We need a hose connection for the barrel of a forklift's tilt cylinder: two on each barrel, two barrels a truck, 600 a year.

The barrel is weldable steel, 82.55 outside and 69.85 inside, with a 13 mm radial hole at each port. Nothing may stand into the bore, because a piston passes near. The fitting is an M14 × 1.5 stud to ISO 9974, 12 mm long, which seals with a soft ring under a 19 mm hexagon. Oil passes through an 8 mm bore.

The relief valve opens at 20 MPa. The joint must stay tight while the hose swings with the cylinder. Height above the barrel is limited to 25 mm.

The barrel's wall is 6.35 mm, too thin for a 12 mm stud, so the thread needs a body of its own. I turn it from S355 bar, which welds to the barrel without fuss.

A 12.9 mm spigot, 4 long, drops into the 13 mm hole and centres the boss for welding. It ends inside the wall, so it can't reach the piston. The body is 24 mm in diameter: the hexagon measures 22 across its corners, so the soft ring gets a full flat face. It stands 18 high, enough for 13 mm of thread and the drill's run-out.

Around the M14 thread 5 mm of steel remain. That is a thick wall for such a bore, so the hoop stress peaks at the thread: at 20 MPa it is 20 × (24² + 14²) / (24² − 14²) = 41 MPa, far below the roughly 350 MPa at which S355 yields. The 8 mm bore runs through the spigot and matches the fitting's.

CAD program (CadQuery, mm):

```python
"""Port boss."""

import cadquery as cq

PORT, PORT_PITCH = 14, 1.5  # hydraulic ports M14 x 1.5, ISO 9974-1
PORT_STUD, PORT_BORE = 12, 8
BOSS_HEIGHT = 18
BOSS_SPIGOT_D = 13
BOSS_D = 24
SPIGOT_LENGTH = 4
EDGE = 0.5


def blind(d, depth, z):
    """A drilled hole that ends in the drill's point."""
    return (
        cq.Workplane("XZ", origin=(0, 0, z))
        .polyline([(0, 0), (d / 2, 0), (d / 2, -depth), (0, -depth - 0.3 * d)])
        .close()
        .revolve(360, (0, 0, 0), (0, 1, 0))
    )


def tapped(size, depth, z, pitch):
    """A blind tapped hole, drilled two pitches deeper than the thread."""
    drilled = blind(round(size - pitch + 0.01, 1), depth + 2 * pitch, z)
    thread = cq.Workplane("XY", origin=(0, 0, z)).circle(size / 2).extrude(-depth)
    return drilled.union(thread)


spigot = (
    cq.Workplane("XY")
    .circle((BOSS_SPIGOT_D - 0.1) / 2)
    .extrude(-SPIGOT_LENGTH)
    .faces("<Z")
    .edges()
    .chamfer(EDGE)
)

part = (
    cq.Workplane("XY")
    .circle(BOSS_D / 2)
    .extrude(BOSS_HEIGHT)
    .edges("%CIRCLE")
    .chamfer(EDGE)
    .union(spigot)
    .cut(tapped(PORT, PORT_STUD + 1, BOSS_HEIGHT, PORT_PITCH))
)

bore = (
    cq.Workplane("XY", origin=(0, 0, -SPIGOT_LENGTH))
    .circle(PORT_BORE / 2)
    .extrude(SPIGOT_LENGTH + BOSS_HEIGHT)
)

result = part.cut(bore)
```
